To take up the play in a grinding machine's cross slide, a strip is needed between the fixed iron dovetail and the moving table, 20 times a year. From the slide's centreline and its flat way, the dovetail's flank starts 70 mm out and leans outward at 60 degrees to the way, up to 25 mm; the table's flank runs parallel, 10.5 mm further out, under a roof at 26 mm, and the table is 411 mm long. Four M6 set screws come in level through the table, 12 mm above the way and 41, 151, 261 and 371 mm from its front end; the wheel's 220 N seats the opposite flank, so the strip carries only the screws' pressure, while it slides 46 mm up to 48 times a minute on oil that may hold some grit.

The strip rubs on an iron dovetail all day, so it is grey iron, which runs well on iron with oil. It has one constant section, so it is milled from continuously cast flat, with no pattern, and its running face is scraped.

Measured level, it is 9.98 mm wide in a 10.5 mm gap; the screws take up the rest. It runs the table's full 411 mm, so the whole flank guides. Its underside is set 0.5 mm off the flat way, which would otherwise carry it. The overhanging flank presses the strip down by the 0.25 mm of play round its screws, so 0.25 mm is left.

The back slopes at 60 degrees, and a level screw would slide along it. Each screw therefore gets a flat-bottomed seat, 6.5 mm across and square to its axis. The seats also make the strip travel with the table. About 7 mm of iron is left under each.

The two sharp edges are cut back to flats 1.5 mm high, since thin iron edges chip.

The part in CadQuery (millimetres):

```python
"""Cross gib. The origin is on the slide's centreline, 102 above the flat way and 181 behind the table's front end; y runs to the rear and z up."""

from math import radians, tan
import cadquery as cq

SLIP = 0.02
DOVETAIL, LAND = tan(radians(30)), 1.5  # flanks at 60 degrees, and the height of the flat on their edges
GIB_T = 10
TABLE_Y = (-181, 230)
CROSS_WAY_Z = -102
CROSS_TOP_Z = -77
CROSS_HALF = 70
CROSS_GIB_SCREWS, CROSS_GIB_Z, CROSS_GIB_SEAT = (-140, -30, 80, 190), -90, 84
CROSS_ROOF = CROSS_TOP_Z + 1


def cross_flank(z):
    """Half the width of the cross slide's dovetail at height z."""
    return CROSS_HALF + (z - CROSS_WAY_Z) * DOVETAIL


low, high = CROSS_WAY_Z + 0.5, CROSS_ROOF
back = [(cross_flank(w) + GIB_T, z) for z, w in ((low, low), (high - LAND, high - LAND), (high, high - LAND))]
face = [(cross_flank(w) + SLIP, z) for z, w in ((high, high), (low + LAND, low + LAND), (low, low + LAND))]

gib = (
    cq.Workplane("XZ", origin=(0, TABLE_Y[0], 0))
    .polyline(back + face)
    .close()
    .extrude(TABLE_Y[0] - TABLE_Y[1])
)
holes = (
    cq.Workplane("YZ", origin=(CROSS_GIB_SEAT, 0, 0))
    .pushPoints([(y, CROSS_GIB_Z) for y in CROSS_GIB_SCREWS])
    .circle(6.5 / 2)
    .extrude(GIB_T)
)

result = gib.cut(holes)
```
